This exchangeable tip touches the work at the end of a measuring spindle. The spindle's end face is 4.47 mm across, with an M2.5 x 0.45 thread 6 mm deep, and comes within 2.6 mm of the stem at full travel. Users fit the tip by hand with up to 0.1 N m; it slides over hard steel parts, wet with coolant, takes 5 N sideways, and 100 N along its axis when the spindle is pushed against its stop. One goes on each gauge, 30,000 a year, and others must interchange with it.

Only the touching surface has to be hard, so a bought 2.5 mm carbide ball does that work in a holder turned from 304 stainless steel, which stands coolant.

- The holder is 5 mm across and 5.6 long. A straight knurl of 20 grooves on the first 3.7 mm gives fingers a grip, then a cone narrows to 3 mm to show where the ball touches.
- The ball stands out by 0.65 mm. The rim is closed to 2.2 mm over it, just past its widest part. Staking should first press the ball home with more than 100 N, so a later push can't sink it and shift the reading.
- The stud is 4.5 mm long. A relief, 1.9 mm across and 1.1 long, lets the shoulder seat fully, and about 3 mm of thread engages.
- Sideways, 5 N x 6.25 mm bends the relief at 31 / 0.67 = 46 MPa.

The model, in FreeCAD:

```python
"""Contact point. Its origin is the shoulder that seats on the spindle."""

import FreeCAD as App
import Part
from FreeCAD import Vector

END_THREAD = 2.5
POINT_D, POINT_L, KNURL_L, KNURL_TEETH, KNURL_DEPTH, POINT_TIP_D = 5, 5.6, 3.7, 20, 0.2, 3
STUD_L, RELIEF_D, RELIEF_L = 4.5, 1.9, 1.1
BALL_D, BALL_SUNK, POINT_CHAMFER = 2.5, 0.6, 0.2
STAKE_D, STAKE_L = 2.2, 0.3  # the rim as closed over the ball


def turned(*profile):
    """A profile of (x, diameter) corners, revolved about x."""
    corners = [Vector(x, d / 2, 0) for x, d in profile]
    face = Part.Face(Part.makePolygon(corners + corners[:1]))
    return face.revolve(Vector(0, 0, 0), Vector(1, 0, 0), 360)


mouth = STAKE_D

floor = BALL_SUNK + BALL_D / 2 - POINT_L
point = turned(
    (floor, 0), (floor, BALL_D), (STAKE_L - POINT_L, BALL_D), (-POINT_L, mouth), (-POINT_L, POINT_TIP_D),
    (-KNURL_L, POINT_D), (-POINT_CHAMFER, POINT_D), (0, POINT_D - 2 * POINT_CHAMFER), (0, RELIEF_D), (RELIEF_L, RELIEF_D),
    (RELIEF_L, END_THREAD), (STUD_L - 0.3, END_THREAD), (STUD_L, RELIEF_D), (STUD_L, 0),
)

# straight knurl
r = POINT_D / 2
groove = Part.Face(Part.makePolygon([
    Vector(0, r + KNURL_DEPTH, 0),
    Vector(0, r, KNURL_DEPTH),
    Vector(0, r - KNURL_DEPTH, 0),
    Vector(0, r, -KNURL_DEPTH),
    Vector(0, r + KNURL_DEPTH, 0),
])).extrude(Vector(-POINT_L, 0, 0))
knurl = Part.makeCompound([
    groove.rotated(Vector(0, 0, 0), Vector(1, 0, 0), i * 360 / KNURL_TEETH)
    for i in range(KNURL_TEETH)
])

result = point.cut(knurl).removeSplitter()
Part.show(result)
```
